The floor of the beam that carries a robot's arm on its turntable. Two side plates stand along its edges, 56 mm apart. Positions count from the turntable's axis.

- It lies on a disc 136 mm across. Screws: four M6 on a 42 mm circle at 45°, and two M8, 56 mm ahead and behind.
- Six leads come up on the axis and go down again 103 mm behind it, each time through a grommet for a 28 mm hole.
- The arm's shoulder axis is 339 mm ahead. The arm swings down in front of it, so the floor must end behind that axis.
- An inductive switch looks up at the underside 173 mm behind, and needs metal for 10 mm round that point.
- The arm tilts the beam forward with 100 N m.
- Five a year.

The floor closes the beam into a channel and passes the arm's tilting load to the disc. It is a flat strip, laser-cut from 5052-H32, which can be welded to side plates of the same alloy.

It is 56 mm wide, to fit between the sides. It runs from 333 mm ahead of the axis, 6 mm short of the shoulder, to 189 mm behind, which covers the switch.

Thickness comes from the rear M8 screw. If the beam tips on the disc's front edge, that screw holds 100 / 0.124 = 0.8 kN. This bends the floor between the sides with 11 N m. In 6 mm, less the hole, that is about 40 MPa. In 4 mm it would be 90, more than the roughly 65 MPa that this alloy is sure of once softened by welding.

Both lead holes are 28 mm for one kind of grommet.

The model, in build123d:

```python
"""Beam floor. x runs rearward from the robot's front axle, so the turntable's axis is at x = 41; the underside is z = 0."""

import math
from build123d import *

CLEAR = {3: 3.4, 4: 4.5, 5: 5.5, 6: 6.6, 8: 9, 10: 11, 20: 20.5}  # clearance holes: ISO 273 medium, but M20 closer
HARNESS_HOLE = 28
SLEW_X = 41
DISC_PCD = 112
SPINDLE_PCD = 42
BEAM_HALF = 32
BEAM_T = 4
BEAM_FLOOR_T = 6
BEAM_TAIL = 230
FEED_X = 144
SHOULDER = (-298, 347)


def polar(r, angle, at=(0, 0)):
    return (at[0] + r * math.cos(math.radians(angle)), at[1] + r * math.sin(math.radians(angle)))


def circle_of(count, pcd, start=0, at=(0, 0)):
    return [polar(pcd / 2, start + 360 * k / count, at) for k in range(count)]


def bearing_of(a, b):
    return math.degrees(math.atan2(b[1] - a[1], b[0] - a[0]))


DOWN = (Align.CENTER, Align.CENTER, Align.MAX)


def around(circles, on=Plane.XY):
    """The outline drawn tight round circles (x, y, r), anticlockwise; no r is a sharp corner, a negative r a hollow one."""
    circles = [(*c, 0)[:3] for c in circles]
    lines = []
    for a, b in zip(circles, circles[1:] + circles[:1]):
        out = bearing_of(a, b) - math.degrees(math.acos((a[2] - b[2]) / math.dist(a[:2], b[:2])))
        lines.append((polar(a[2], out, a), polar(b[2], out, b), out))
    edges = []
    for (x, y, r), before, after in zip(circles, lines[-1:] + lines, lines):
        if r:
            sweep = (after[2] - before[2]) % 360 - 360 * (r < 0)
            edges.append(Edge.make_three_point_arc(before[1], polar(r, before[2] + sweep / 2, (x, y)), after[0]))
        edges.append(Edge.make_line(after[0], after[1]))
    return on * Face(Wire(edges))


def outline(points, on=Plane.XY):
    """A polygon, anticlockwise; a third number rounds that corner."""
    circles = []
    for a, b, c in zip(points[-1:] + points, points, points[1:] + points[:1]):
        turn = (bearing_of(b, c) - bearing_of(a, b) + 180) % 360 - 180
        r = math.copysign((*b, 0)[2], turn)
        circles.append((*polar(r / math.cos(math.radians(turn / 2)), bearing_of(a, b) + 90 + turn / 2, b), r))
    return around(circles, on)


def oblong(x0, y0, x1, y1, r=0, on=Plane.XY):
    return outline([(x0, y0, r), (x1, y0, r), (x1, y1, r), (x0, y1, r)], on)


def face_at(axis, at, way=1):
    """The plane across an axis that looks along it, or against it; it keeps the other two coordinates in their order."""
    return lambda u, v: Plane({"x": (at, u, v), "y": (u, at, v), "z": (u, v, at)}[axis], z_dir=tuple(way * (a == axis) for a in "xyz"))


def holes(d, spots, depth, face):
    """Plain holes into a face."""
    with Locations(*[face(*spot) for spot in spots]):
        Cylinder(d / 2, depth, align=DOWN, mode=Mode.SUBTRACT)


def through(d, spots, axis="z"):
    holes(d, spots, 2000, face_at(axis, 1000))


SPINDLE_SCREWS = circle_of(4, SPINDLE_PCD, 45)
DISC_SCREWS = circle_of(4, DISC_PCD)

on_disc = lambda spots: [(SLEW_X + x, y) for x, y in spots]
with BuildPart() as part:
    extrude(oblong(SHOULDER[0] + 6, BEAM_T - BEAM_HALF, BEAM_TAIL, BEAM_HALF - BEAM_T), BEAM_FLOOR_T)
    through(HARNESS_HOLE, [(SLEW_X, 0), (FEED_X, 0)])
    through(CLEAR[6], on_disc(SPINDLE_SCREWS))
    through(CLEAR[8], on_disc(DISC_SCREWS[::2]))

result = part.part
```
